We need a nut that lets an instrument case bolt to panels whose hole spacing varies. It runs in a slot in the back of the case, which is extruded 6063-T6.

Measured inwards from the case's back face, the slot is 4.8 wide through 2 mm lips, then 7.5 wide from 2 to 6.5 deep, then 4.8 wide again down to a floor at 12. Lip and cavity corners have 0.4 radii, except the lips' outer corners at the back face, which have 0.7. The slot's end is open until a cap is fitted.

An M4 bolt comes through the panel, reaches 8 to 10 mm into the slot and is tightened to 1 N·m, about 1,250 N of pull. Before that, the fitter sets the nut to the panel's hole and must be able to fix it there, working through the slot's opening, so it stays put while the case is lifted. Dry indoor air. Four per case, 1,600 a year.

The nut has to pull on the lips, resist turning and hold its own place. I saw it from 7 x 4 mm stainless 303 flat bar, which machines freely and needs no plating; it is then drilled, tapped, tumbled and passivated. At 7 mm wide in a 7.5 mm cavity it slides but can't turn.

The length is 20 mm. That leaves room for a second thread, M3, 6.5 mm from the M4 one, with 3 mm of metal between them. A set screw there bears on the slot's floor and jacks the nut against the lips. From the nut's outer face to the floor is 12 - 2 = 10 mm, so a 10 mm screw ends flush.

The length also spreads the bolt's pull. With about 0.55 mm of flat lip on each side, the pressure is 1,250 / (2 x 0.55 x 20) = 57 MPa, which 6063-T6 carries.

CAD program (OpenSCAD, mm):

```openscad
// Mounting nut.

$fn = 96;

SLIDE_L = 20;
SLIDE_W = 7;
SLIDE_T = 4;
SLIDE_THREAD = 4;
LOCK_OFF = 6.5;
M3 = 3;
eps = 0.01;

module hole(d) {
    cylinder(d = d, h = SLIDE_T + 2 * eps, center = true);
}

difference() {
    cube([SLIDE_L, SLIDE_W, SLIDE_T], center = true);
    hole(SLIDE_THREAD);
    translate([LOCK_OFF, 0, 0])
        hole(M3);
}
```
